- Moving plate of a precise linear stage. It carries a 30 kg punching head, whose punching force closes within the head.
- Datum: the plate's centre, on top of the guide blocks; x along travel.
- Below: four guide blocks centred at x = ±55, y = ±65, each with four M4 threads on a 26 mm square, 5 mm deep.
- Below: a ball-nut housing with M5 threads at x = −3 and 13, y = ±20, 12 mm deep.
- Above: a flat foot plate, 140 × 180 mm, held by M8 screws at x = ±55, y = ±65 that reach 13.5 mm down. Two 6 × 20 mm dowels at x = ±55, y = 0 locate it.
- A sensor flag is held at the front edge by two M3 screws, at x = −80 and −64, 7 mm up.
- Travel is ±6.5 mm; a motor plate stands at x = 125.
- Acceleration 4.4 m/s²; the drive can push 565 N running and 1,130 N at most.
- 360 a year.

Flatness matters more than strength here: a bent plate would load the preloaded blocks against each other. I mill it from S235 plate on both sides, 180 × 180 × 15 mm. At full travel it stays 28 mm clear of the motor plate.

The screws set the thickness. The M8 screws reach 13.5 mm down and stand right over the guide blocks, so 15 mm keeps their ends off them. The same depth takes half a dowel.

The foot plate must lie flat, so the heads of the M4 and M5 screws are sunk. The M4 screws keep 7.5 mm of plate under their heads and the M5 screws 5.5 mm. The dowel holes are 5.97 mm for a press fit. The flag's M3 holes go into the front edge, tapped in a jig. The plate is blackened.

CAD program (build123d, mm):

```python
"""Carriage."""

from build123d import *

RAIL_V = 65
BLOCK_U = 55
BLOCK_PITCH = 26
BLOCK_GRIP = 7.5
CARRIAGE = 180
CARRIAGE_T = 15
NUT_U = -10
NUT_BLOCK_L = 30
NUT_GRIP = 5.5
FLAG_PITCH = 16
FLAG_UP = 7
X_FLAG_U = -80
FOOT_SCREW_X = 55
FOOT_SCREW_Y = 65
DOWEL_SEAT = 5.97
AFT = (0, 1, 0)
UP = (0, 0, 1)
DOWN = (0, 0, -1)
SIDES, CUT = (-1, 1), Mode.SUBTRACT
PITCH = {3: 0.5, 4: 0.7, 5: 0.8, 6: 1, 8: 1.25, 10: 1.5, 12: 1.75}
CLEAR = {3: 3.4, 4: 4.5, 5: 5.5, 6: 6.6, 8: 9, 12: 13.5}
SINK = {4: 8, 5: 9.5, 6: 11, 8: 14.5}


def corners(a, b, *z):
    """The four corners of an a x b rectangle about the origin."""
    return [(i * a / 2, j * b / 2, *z) for i in SIDES for j in SIDES]


BLOCKS = corners(2 * BLOCK_U, 2 * RAIL_V)
BLOCK_HOLES = [(u + a, v + b) for u, v in BLOCKS for a, b in corners(BLOCK_PITCH, BLOCK_PITCH)]
NUT_BLOCK_HOLES = [(NUT_U + NUT_BLOCK_L / 2 + a, b) for a, b in corners(16, 40)]


def brick(x, y, z, mode=Mode.ADD):
    with Locations((min(x), min(y), min(z))):
        Box(*(max(s) - min(s) for s in (x, y, z)), align=Align.MIN, mode=mode)


def rods(spots, way, d, length, mode=Mode.ADD):
    with Locations(*[Plane(spot, z_dir=way) for spot in spots]):
        Cylinder(d / 2, length, align=(Align.CENTER, Align.CENTER, Align.MIN), mode=mode)


def holes(spots, way, d, depth):
    rods(spots, way, d, depth, CUT)


def tapped(spots, way, m, depth):
    """Blind threads, with the core hole three pitches deeper."""
    holes(spots, way, m, depth)
    holes(spots, way, round(m - PITCH[m] + 0.001, 1), depth + 3 * PITCH[m])


def sunk(spots, way, m, through, grip):
    """Counterbored holes for cap screws, which leave grip under the head."""
    holes(spots, way, CLEAR[m], through)
    holes(spots, way, SINK[m], through - grip)


with BuildPart() as part:
    brick((-CARRIAGE / 2, CARRIAGE / 2), (-CARRIAGE / 2, CARRIAGE / 2), (0, CARRIAGE_T))
    sunk([(*p, CARRIAGE_T) for p in BLOCK_HOLES], DOWN, 4, CARRIAGE_T, BLOCK_GRIP)
    sunk([(*p, CARRIAGE_T) for p in NUT_BLOCK_HOLES], DOWN, 5, CARRIAGE_T, NUT_GRIP)
    holes(corners(2 * FOOT_SCREW_X, 2 * FOOT_SCREW_Y, 0), UP, 8, CARRIAGE_T)
    holes([(s * FOOT_SCREW_X, 0, CARRIAGE_T) for s in SIDES], DOWN, DOWEL_SEAT, CARRIAGE_T)
    tapped([(X_FLAG_U + k * FLAG_PITCH, -CARRIAGE / 2, FLAG_UP) for k in (0, 1)], AFT, 3, 6)

result = part.part
```
